A tiny worm drive tilts the camera of a pipe robot. It lies in a shallow trough in the camera's arm. This part holds the worm in line with its wheel. Measure from the wheel's axis and from the trough's floor.

- Worm: axis 11.8 mm below the wheel's axis and 5.4 mm above the floor, 8.5 mm over its thread.
- Its bearings, 5 x 9 x 3, stand 9.5 to 12.5 mm either side of the wheel's axis. The worm goes in with both fitted, from the motor's end.
- Motor mount: begins 13 mm from the wheel's axis, at the rear.
- Wheel: 17.4 mm in diameter, its underside 2.9 mm above the floor, on a 12.6 mm collar that rises from the floor. Under the collar a 10 x 19 x 5 bearing lies flush in the floor, and its inner ring turns with the wheel.
- Trough: ends 16 mm in front of the axis with 4.5 mm corners, 38 mm high about the axis, 11 mm deep under its lid. Its floor may be drilled outside the 19 mm bearing.
- Worm thrust: up to 75 N both ways, when the camera is knocked.
- Dry and greased. 200 a year.

With thrust both ways, what matters is that the two bearings stay in line and the part can't creep. I mill it from 6061 and bore both 9.02 mm seats in one pass from the motor's end. The 8.5 mm worm passes through with its bearings on. The front bearing stops on a shoulder in a 5.5 mm wall; the outer rings are glued in.

Between the bearing walls the metal is open down through the base, so the thread runs free and meets the wheel. The rest is a plate only 2.4 mm thick, because the wheel turns 2.9 mm above the floor. A 14.4 mm hole lets the wheel's collar through.

Two 2.5 mm dowels fix the centre distance and take the 75 N, and three M2.5 screws only clamp. All five stand outside the wheel's rim. At 27.5 x 36.1 x 10.8 mm the part fills the trough's end, with front corners rounded 4.2 mm to sit in it.

The part in build123d (millimetres):

```python
"""Pan worm carrier."""

from functools import cache
from math import asin, cos, degrees, radians
from build123d import *

SCREWS = {1.6: (0.35, 1.8, 3, 1.5), 2: (0.4, 2.4, 3.8, 1.5), 2.5: (0.45, 2.9, 4.5, 2), 3: (0.5, 3.4, 5.5, 2.5),
          4: (0.7, 4.5, 7, 3), 5: (0.8, 5.5, 8.5, 4), 6: (1, 6.6, 10, 5), 8: (1.25, 9, 13, 6), 10: (1.5, 11, 16, 8)}
COUNTERBORE = {3: 6.2, 4: 8}
PAN_Y = -142
TROUGH_Z = 19
TROUGH_X = 43
PAN_WORM = (0.5, 32, 7.5, 9)
PAN_X = 48.4
PAN_WORM_BEARING, PAN_WORM_SPAN, PAN_CARRIER_T, PAN_DOWEL = (5, 9, 3), 9.5, 2.4, (2.5, 6)  # MR95 on each side of the thread
PAN_CARRIER_SCREWS, PAN_DOWELS = [(PAN_Y + 7, 13.3), (PAN_Y - 7, 13.3), (PAN_Y - 12, -1)], [(PAN_Y, 13.3), (PAN_Y - 12, 6)]
HIGH = (Align.CENTER, Align.CENTER, Align.MAX)
CUT = Mode.SUBTRACT


def on_x(x, way, points):
    """Places on the plane at x, given as (y, z), that face along way * X."""
    return [Plane((x, y, z), x_dir=(0, 1, 0), z_dir=(way, 0, 0)).location for y, z in points]


def on_z(z, way, points):
    return [Plane((x, y, z), x_dir=(1, 0, 0), z_dir=(0, 0, way)).location for x, y in points]


def bore(places, d, depth, lead=0):
    with Locations(*places):
        Cylinder(d / 2, depth, align=HIGH, mode=CUT)
        if lead:
            Cone(d / 2, d / 2 + lead, lead, align=HIGH, mode=CUT)


def clearance(places, m, depth, sunk=0):
    bore(places, SCREWS[m][1], depth)
    if sunk:
        bore(places, COUNTERBORE[m], sunk)


def prism(sketch, plane, start, end, mode=Mode.ADD):
    """A flat sketch, laid on the plane and extruded between two distances along its normal."""
    extrude(plane.offset(start) * sketch, amount=end - start, dir=plane.z_dir, mode=mode)


def oblong(u0, u1, v0, v1, radius=0):
    with BuildSketch() as sketch:
        with Locations(((u0 + u1) / 2, (v0 + v1) / 2)):
            if radius:
                RectangleRounded(abs(u1 - u0), abs(v1 - v0), radius)
            else:
                Rectangle(abs(u1 - u0), abs(v1 - v0))
    return sketch.sketch


def figure(*corners):
    """A closed outline. A corner (u, v, size) is chamfered if size is negative, rounded if it is positive."""
    with BuildSketch() as sketch:
        with BuildLine():
            Polyline(*[c[:2] for c in corners], close=True)
        make_face()
        for u, v, size in (c for c in corners if len(c) == 3):
            corner = sketch.vertices().sort_by_distance((u, v, 0))[0]
            if size > 0:
                fillet(corner, size)
            else:
                chamfer(corner, -size)
    return sketch.sketch


def lead_angle(worm):
    return degrees(asin(worm[0] / worm[2]))


def worm_centres(worm):
    return (worm[0] * worm[1] / cos(radians(lead_angle(worm))) + worm[2]) / 2


PAN_WORM_END = PAN_WORM_SPAN + PAN_WORM_BEARING[2]
PAN_WORM_Z = -worm_centres(PAN_WORM)


@cache
def make_pan_worm_carrier():
    """Dowelled to the trough's floor, it takes the worm's thrust and side load.
    The wheel's axis stands at x = PAN_Y, y = 0; x grows toward the motor, and z counts up from the trough's floor."""
    front, rear, low, high = PAN_Y - PAN_WORM_END - 2.5, PAN_Y + PAN_WORM_END, 0.4 - TROUGH_Z, 2 * (PAN_X - TROUGH_X)
    mouth = on_x(rear, 1, [(PAN_WORM_Z, high / 2)])
    with BuildPart() as carrier:
        prism(figure((front, low, 4.2), (rear, low), (rear, 17.5, 1), (front, 17.5, 4.2)), Plane.XY, 0, high)
        prism(oblong(front - 1, rear + 1, PAN_WORM_Z + 6.3, TROUGH_Z), Plane.XY, PAN_CARRIER_T, high, CUT)
        prism(oblong(PAN_Y - PAN_WORM_SPAN, PAN_Y + PAN_WORM_SPAN, -TROUGH_Z, 0), Plane.XY, PAN_CARRIER_T, high, CUT)
        prism(oblong(PAN_Y - PAN_WORM_SPAN, PAN_Y + PAN_WORM_SPAN, PAN_WORM_Z - 4.2, PAN_WORM_Z + 6.3, 1.6), Plane.XY, 0, high, CUT)
        bore(on_z(high, 1, [(PAN_Y, 0)]), 14.4, high)
        bore(mouth, PAN_WORM_BEARING[1] + 0.02, 2 * PAN_WORM_END)
        bore(mouth, 7.5, 2 * PAN_WORM_END + 0.6)
        clearance(on_z(PAN_CARRIER_T, 1, PAN_CARRIER_SCREWS), 2.5, PAN_CARRIER_T)
        bore(on_z(PAN_CARRIER_T, 1, PAN_DOWELS), PAN_DOWEL[0] + 0.02, PAN_CARRIER_T)
    return carrier.part


result = make_pan_worm_carrier()
```
